This bracket hangs a centrifuge's motor in four soft grommets, placed well down the motor's body so that it doesn't nod. The datum is the motor's front face. The motor is 29 mm across and 47 mm long, with its front edge rounded to 1.2 mm, a 10 mm centring boss and two M2.5 threads 16 mm apart, in line with two of the grommets.

The grommets sit on a 52 mm circle, 90° apart, with the middle of their grooves 16.25 mm behind the face. Each groove is 1.5 mm wide and 8.5 mm across at the bottom. Around the motor's front is a cover of about 40 mm bore; at the grommets there is room out to a 36 mm radius. If a sample tube is missing, each grommet may push with about 12 N in any direction, 125 times a second. 20,000 brackets a year.

The grommets' grooves set the thickness at 1.5 mm, and sheet steel at this volume means a progressive die. The blank is a plain cross: the holes are punched flat, then each leg is bent down and out again, with 1.5 mm inside radii.

The legs pass 0.5 mm outside the motor's can and stay clear of the cover. They are 13 mm wide, which leaves 2.25 mm of metal beside each 8.5 mm hole, one and a half thicknesses, so the punch doesn't bulge the edge.

The foot lies 20 mm from the top bend, so a push of 12 N in the worst direction bends a leg with 240 N mm. That gives 240 / (13 × 1.5² / 6) = 49 MPa. At 125 pushes a second, fatigue sets the limit: a mild sheet steel such as DC01, with a tensile strength of at least 270 MPa, bears about 0.4 × 270 = 108 MPa endlessly, over twice as much. Radii of 6 mm between the legs keep sharp notches out of the cross.

A 10.2 mm hole centres the plate on the motor's boss. Zinc plating protects it from damp.

The model, in build123d:

```python
"""Motor plate."""

from build123d import *

motor_z = 64
motor_boss = 10
motor_pitch = 16
plate_t, plate_z, plate_r, leg_x, leg_w, foot_r, motor_clear = 1.5, 47, 6, 15, 13, 6, 2.8
mount_r = 26  # with 8 N/mm each, all critical speeds lie under 4700 rpm
mounts = [(mount_r, 0), (0, mount_r), (-mount_r, 0), (0, -mount_r)]
grommet_waist = 8.5

# A spider with four legs, with its origin on the motor's face
t, drop, toe = plate_t, plate_z - motor_z, mount_r + leg_w / 2
with BuildPart() as leg:
    with BuildSketch(Plane.XZ) as side:
        Polygon((0, 0), (leg_x, 0), (leg_x, drop), (toe, drop), (toe, drop + t), (leg_x + t, drop + t), (leg_x + t, t), (0, t), align=None)
        for corners, r in (({(leg_x, 0), (leg_x + t, drop + t)}, t), ({(leg_x + t, t), (leg_x, drop)}, 2 * t)):
            fillet([v for v in side.vertices() if (round(v.X, 3), round(v.Y, 3)) in corners], r)
    extrude(amount=leg_w / 2, both=True)
    fillet(leg.edges().filter_by(Axis.Z).group_by(Axis.X)[-1], foot_r)
with BuildPart() as plate:
    with PolarLocations(0, len(mounts)):
        add(leg.part)
    fillet(plate.edges().filter_by(Axis.Z).sort_by_distance((0, 0, 0))[:4], plate_r)
    Hole(motor_boss / 2 + 0.1)
    with GridLocations(motor_pitch, 0, 2, 1):
        Hole(motor_clear / 2)
    with Locations(*mounts):
        Hole(grommet_waist / 2)

result = plate.part
```
